A table-mounted robot arm must be halted mechanically if it swings too far. Two fixed stops on its base do this, one for each direction.

- Each stands in an A356-T6 boss, 46 mm across and 34 mm deep below the base's top face. Its centre is 88 mm from the shoulder axis, 148.5° round from straight ahead. A 6 mm hole through the middle of the boss lets the air out of the stop's seat from below.
- The arm's own stop wears a 22 mm urethane ring, centred 87.5 mm from the axis, between 3.5 and 11 mm above the top face. The arm must halt at 134°.
- The arm's underside passes 15 mm above the face. A fixed flange of 75 mm radius stands beside the stop.
- Load: 1.6 kN sideways in an overrun; once, in a runaway, 40 kN from a steel lip under that ring, 2 to 3.5 mm above the face. The boss yields at 185 MPa.
- It must be renewable from above, without access below.
- Indoor use with dust and splashes; 2,000 a year.

The runaway load decides the shank. I make it 24 mm across and 31 mm long, which leaves 3 mm of floor. As the seat yields and evens out the pressure, about 21 mm of depth pushes one way and 10 mm the other, so a net 11.4 mm resists: 40,000 / (24 × 11.4) = 146 MPa. A 20 mm shank would give 175 MPa, too close to the boss's yield.

The pin itself sees about 250 MPa in bending, so it is turned from heat-treated 42CrMo4. The shank is ground 0.03 mm over its seat, with a chamfered foot to start the press fit.

The head is 22 mm across. Against the 22 mm ring it touches 14.4° before the centres line up, which halts the arm at 134°, and it clears the flange by 2 mm. At 10 mm high it meets 6.5 mm of the ring and stays 5 mm under the arm. An M8 thread in the top takes a puller. Zinc protects the head; the shank is masked.

The part in build123d (millimetres):

```python
"""Base stop."""

import math
from collections import namedtuple
from build123d import *

LEAD_IN = 0.5
PITCH = {3: 0.5, 4: 0.7, 5: 0.8, 6: 1, 8: 1.25}
THREAD = {"plate": 7, "panel": 9.5, "flange": 13, "tie plate": 8.5, "motor": 10, "shoulder ring": 9.5, "elbow ring": 11, "post": 12.5, "roll plate": 9, "deck": 11.5,
          "guard": 9.5, "spline ring": 12, "screw ring": 7.2, "post top": 10.5, "collar": 8.2, "countershaft": 10, "grease": 12, "earth": 11, "stop": 12}
Stop = namedtuple("Stop", "head shank hollow", defaults=[False])
BASE_STOP = Stop([(22, 10)], [(24, 31)])
STOP_GRIP = 0.03
STOP_EDGE = 0.2
STOP_PULL = 8
STOP_VENT = 6


def section(*corners):
    """Half of a turned section, from (radius, height) corners."""
    return Face(Wire.make_polygon([(r, 0, z) for r, z in corners]))


def ring_section(bore, outside, z0, z1, edge=0):
    a, b = bore / 2, outside / 2
    if not edge:
        return section((a, z0), (b, z0), (b, z1), (a, z1))
    inner = [(a + edge, z1), (a, z1 - edge), (a, z0 + edge), (a + edge, z0)] if bore else [(0, z1), (0, z0)]
    return section((b - edge, z0), (b, z0 + edge), (b, z1 - edge), (b - edge, z1), *inner)


def sink(tool, places, z, way, plane=Plane.XY):
    """Takes the tool away at each place on the level z; way is -1 down into the plane, 1 up."""
    turn = Rot(180, 0, 0) if way > 0 else Location()
    add([tool.moved(plane.location * Pos(x, y, z) * turn) for x, y in places], mode=Mode.SUBTRACT)


def bore(places, d, z0, z1, lead=0, plane=Plane.XY):
    """Plain holes from z0 to z1, with a lead-in at z0."""
    r, depth = d / 2, abs(z1 - z0)
    mouth = [(r + lead, 0), (r, -lead)] if lead else [(r, 0)]
    sink(Solid.revolve(section((0, 0), *mouth, (r, -depth), (0, -depth)), 360, Axis.Z), places, z0, z1 - z0, plane)


def tap_drill_depth(m, depth, pitch=None):
    return depth + 3 * (pitch or PITCH[m])


def tapped(places, m, z, depth, way=-1, plane=Plane.XY, pitch=None):
    """Tapped holes with their drilled run-out."""
    core, drilled = (m - (pitch or PITCH[m])) / 2, tap_drill_depth(m, depth, pitch)
    shape = section((0, 0), (m / 2, 0), (m / 2, -depth), (core, -depth), (core, -drilled), (0, -drilled - core * math.tan(math.radians(20))))
    sink(Solid.revolve(shape, 360, Axis.Z), places, z, way, plane)


def spans(steps):
    """Each step of a stop's head or shank as diameter, start and end."""
    return [(d, start, end) for (d, end), (_, start) in zip(steps, [(0, 0), *steps])]


stop = BASE_STOP

top, foot, c = stop.head[-1][1], -stop.shank[-1][1], LEAD_IN
with BuildPart() as pin:
    for d, start, end in spans(stop.shank):
        r = (d + STOP_GRIP) / 2
        revolve(section((0, -end), (r - c, -end), (r, c - end), (r, -start), (0, -start)), Axis.Z)
    for d, start, end in spans(stop.head):
        revolve(ring_section(0, d, start, end), Axis.Z)
    chamfer(pin.edges().sort_by(Axis.Z)[-1], STOP_EDGE)
    tapped([(0, 0)], STOP_PULL, top, THREAD["stop"])
    if stop.hollow:
        bore([(0, 0)], STOP_VENT, foot, top)

result = pin.part
```
